- A moulded-case breaker, 600 V and 25 kA, is screwed to the painted steel back of a feeder unit. The part shields the steel behind the breaker, and beside its line end, from live metal and from the hot gas it vents on a short circuit.
- Datum: the breaker's centre, and the front face of the back.
- Breaker: 114 wide and 199 high; its case is 87.5 mm deep at the ends. Four M5 screws on a grid 38.1 wide and 177 high pass into the back.
- Line lugs: at the top, from 66 to 97 mm above centre. Their leads come down from above.
- To the right, the steel parts of the switch drive begin 61.6 mm from centre, 4.6 mm clear of the breaker's side.
- No load but its own weight and the gas.
- Indoor air, 40 °C; 3,000 a year.

Only a thin sheet fits here, and it must survive an arc's breath. Vulcanised fibre insulates, stands brief arcing and can be folded hot. I take it 0.8 mm thick and cut it on a steel-rule die, which is cheap for a plain outline.

The sheet lies flat behind the breaker and is clamped under it by the same four screws, through 5.5 mm holes, so it needs no fixing of its own. It runs from the breaker's lower edge to 14.5 mm above the upper one, where the gas comes out.

At the upper right a flap folds forward. It is 46 mm high, from 68 to 114 mm above centre, and reaches 92 mm forward, past the 87.5 mm case. Its outer face is 59.9 mm from centre, so it stands between the breaker's side at 57 and the steel drive at 61.6 without touching either. Below the flap the sheet is cut flush with the breaker's side.

The part in build123d (millimetres):

```python
"""Barrier."""

from build123d import *

M5_CLEAR = 5.5
BREAKER_W = 114
BREAKER_H = 199
POLE = 38.1
MOUNT_SPAN = 177
BARRIER_T, BARRIER_W, BARRIER_TOP, FLAP_D, FLAP_H = 0.8, 122, 114, 92, 46


def folded(points, t, radius=None):
    """Section of bent sheet about its middle line, with one inner radius or a list of them."""
    radii = radius if isinstance(radius, list) else [radius or t] * (len(points) - 2)
    with BuildSketch(mode=Mode.PRIVATE) as section:
        with BuildLine():
            FilletPolyline(*points, radius=[r + t / 2 for r in radii])
        trace(line_width=t)
    face = section.face()
    return face if face.normal_at().Z > 0 else -face


def patch(x0, y0, x1, y1):
    """Rectangle between two corners."""
    return Face.make_rect(x1 - x0, y1 - y0).moved(Pos((x0 + x1) / 2, (y0 + y1) / 2))


t, fold = BARRIER_T, BREAKER_W / 2 + 2.5
with BuildPart() as barrier:
    with BuildSketch(Plane.XZ.offset(-BARRIER_TOP)):
        add(folded([(fold - BARRIER_W, t / 2), (fold, t / 2), (fold, FLAP_D)], t, 2 * t))
    extrude(amount=BARRIER_TOP + BREAKER_H / 2)
    extrude(patch(BREAKER_W / 2, -BREAKER_H / 2, BARRIER_W, BARRIER_TOP - FLAP_H), FLAP_D, mode=Mode.SUBTRACT)
    with GridLocations(POLE, MOUNT_SPAN, 2, 2):
        Hole(M5_CLEAR / 2)

result = barrier.part
```
